This nut clamps the front bearings of a router spindle onto their shaft and keeps dirt out of them. Distances run forward from the bearing's inner ring, on which the nut bears.

- Shaft: ground to 25 mm diameter as far as 3 mm, then M25 x 1.5 from 5.5 to 13 mm.
- Inner ring: 32 mm outside. The outer ring and seal next to it stand still and must not be touched.
- Bearing seat round the nut, also still: 41 mm bore to 4 mm, then 48.6 mm bore to its end face at 8 mm.
- The shaft's spanner flats start at 17 mm and stay free.
- Cutting thrust of 300 N toward the motor passes through the nut.
- 24,000 rpm; fine dust and splashes, IP54.
- The assembled spindle is trimmed here to balance grade G2.5.
- 4,000 a year.

A rubbing seal on the 25 mm shaft would run at π × 0.025 × 400 = 31 m/s and heat up. The nut seals without contact instead. Its 40.4 and 48 mm steps follow the seat's bores, 0.3 mm clear all round and 0.5 mm along the axis. A 52 mm slinger covers the opening and throws splashes outward.

At 24,000 rpm, G2.5 allows the spindle's centre of mass 2.5/2,513 = 0.001 mm off the axis. A thread alone would leave the nut too far out, so its first 3.5 mm is a plain 25.01 mm bore that centres on the ground shaft. Eight M3 holes take set screws that trim the rest. Four 4 mm holes between them take a pin spanner.

The thrust face is 31 mm across and 1 mm proud, so it presses on the inner ring alone. Nothing in the nut's shape stops it unscrewing, so it is fitted with thread lock on the M25 x 1.5 thread.

It is turned from 42CrMo4, with pilot, thread, thrust face and steps cut in one chucking so that they run true together, then drilled, tapped and blackened.

The part in OpenSCAD (millimetres):

```openscad
// Front locknut.

$fn = 180;
eps = 0.01;

PITCH = 0.5;  // ISO metric coarse, M3
BREAK = 0.5;  // chamfer on turned edges
F_BORE = 25;  // 7005
F_INNER = 32;
F_OUTER = 41;
PILOT_L = 3;
PILOT_PLAY = 0.01;
PIN_HOLE = [4, 4];  // diameter, depth
TRIM_DEPTH = 4;  // M3
PIN_ANGLES = [0:90:270];
TRIM_ANGLES = [for (a = [0:30:330]) if (a % 90 != 0) a];
LIP = 4;
MAZE_D = 48.6;  // stepped labyrinth
MAZE_L = 4;
MAZE_GAP = 0.3;
SLINGER_D = 52;
LOCKNUT_L = 12;
PIN_CIRCLE = 38;
LOCKNUT_STEPS = [
    [F_INNER - 1, 0],
    [F_INNER - 1, 1],
    [F_OUTER - 2 * MAZE_GAP, 1],
    [F_OUTER - 2 * MAZE_GAP, LIP + BREAK],
    [MAZE_D - 2 * MAZE_GAP, LIP + BREAK],
    [MAZE_D - 2 * MAZE_GAP, LIP + MAZE_L + BREAK],
    [SLINGER_D, LIP + MAZE_L + BREAK]
];

// Revolves an outline of [diameter, z] about z.
module turned(outline) {
    rotate_extrude()
        polygon([for (p = outline) [p[0] / 2, p[1]]]);
}

// A blind hole, down from z = 0.
module hole(d, depth) {
    translate([0, 0, -depth])
        cylinder(d = d, h = depth + eps);
}

// Blind metric hole, drilled two pitches past the thread.
module tapped(d, depth) {
    hole(d, depth);
    hole(d - PITCH, depth + 2 * PITCH);
}

module on_circle(d, angles, z) {
    for (a = angles)
        translate([d / 2 * cos(a), d / 2 * sin(a), z])
            children();
}

difference() {
    turned(concat(
        [[0, 0]],
        LOCKNUT_STEPS,
        [
            [SLINGER_D, LOCKNUT_L - BREAK],
            [SLINGER_D - 2 * BREAK, LOCKNUT_L],
            [0, LOCKNUT_L]
        ]
    ));

    // M25 x 1.5
    translate([0, 0, -eps])
        cylinder(d = F_BORE, h = LOCKNUT_L + 2 * eps);

    // pilot
    translate([0, 0, -eps])
        cylinder(d = F_BORE + PILOT_PLAY, h = PILOT_L + BREAK + eps);

    on_circle(PIN_CIRCLE, PIN_ANGLES, LOCKNUT_L)
        hole(PIN_HOLE[0], PIN_HOLE[1]);

    on_circle(PIN_CIRCLE, TRIM_ANGLES, LOCKNUT_L)
        tapped(3, TRIM_DEPTH);
}
```
